Top plate of a sprung drive unit, by which the unit hangs under a cart. Origin on the steering axis, y toward the cart's end.

- Above: two frame bars with M10 × 35 bolts coming down at (±143, ±105); bar and washer take 22 mm.
- Four guide-pin cups, 50.06 mm across, at (±95, ±96), which come in from below and must sit without play.
- Below: a 3 mm sheet case, with M6 × 12 screws coming up at (±143, −51). They pull down with 685 N each when the wheel is lifted.
- Two plug sockets on top, M4 screws at y = −121, x = −62, 10, 26 and 62.
- Two cables on the axis, in a snap bush for a 32 mm hole.

A frame beam stands at y = −138. When the tyre skids, 625 N acts 300 mm below the plate. 50 a year; nuts cannot be reached once the unit is closed.

All the fixings have to end in this plate without nuts, so it must be thick enough to tap. I use 10 mm S235, laser cut, then bored for the cups and tapped. An M10 bolt gets one diameter of thread, and each cup gets 10 mm of grip.

The plate is 320 × 268 mm. That leaves 13 mm of metal outside each cup, enough to hold the press fit, and 4 mm to the frame beam. The corners are rounded 8 mm.

A skidding tyre brings 625 N × 300 mm = 188 N m up through the pins. The weakest cut runs through two cup holes, with 268 − 100 = 168 mm of width left and a modulus of 2,800 mm³. Half the moment there gives 34 MPa.

The M6 threads for the case lie on the same lines as the frame bolts, x = ±143. The lifting pull therefore runs along the plate's edges to those bolts and hardly bends the middle. A 32 mm hole on the axis takes the cables' bush.

The part in OpenSCAD (millimetres):

```openscad
// Mounting plate.

$fn = 96;
eps = 0.01;

SIDES = [-1, 1];
BEARER_X = 143;
MOUNT = [320, 268, 10];
MOUNT_BOLT_Y = 105;
MOUNT_EYE = 32;
PIN_PITCH = [190, 192];
CUP_D = 50;
CAM_Y = -51;
ROOF_SCREW_X = 143;
SOCKET_Y = -115;
POWER_SOCKET = [44, 48];  // x, length
BUS_SOCKET = [-26, 84];

// Four points, dx by dy apart.
function grid(dx, dy) = [for (i = SIDES, j = SIDES) [i * dx / 2, j * dy / 2]];

// Holes up from each spot.
module holes(d, spots, depth) {
    for (s = spots)
        translate([s[0], s[1], -eps])
            cylinder(d = d, h = depth + 2 * eps);
}

// A flat rectangle with rounded corners.
module plate(length, width, thick, corner) {
    linear_extrude(thick)
        offset(r = corner)
            square([length - 2 * corner, width - 2 * corner], center = true);
}

PINS = grid(PIN_PITCH[0], PIN_PITCH[1]);
MOUNT_BOLTS = grid(2 * BEARER_X, 2 * MOUNT_BOLT_Y);
ROOF_SCREWS = [for (s = SIDES) [s * ROOF_SCREW_X, CAM_Y]];
SOCKET_SCREWS = [for (socket = [POWER_SOCKET, BUS_SOCKET], s = SIDES)
    [socket[0] + s * (socket[1] / 2 - 6), SOCKET_Y - 6]];

difference() {
    plate(MOUNT[0], MOUNT[1], MOUNT[2], 8);
    holes(MOUNT_EYE, [[0, 0]], MOUNT[2]);
    holes(CUP_D, PINS, MOUNT[2]);
    holes(10, MOUNT_BOLTS, MOUNT[2]);
    holes(6, ROOF_SCREWS, MOUNT[2]);
    holes(4, SOCKET_SCREWS, MOUNT[2]);
}
```
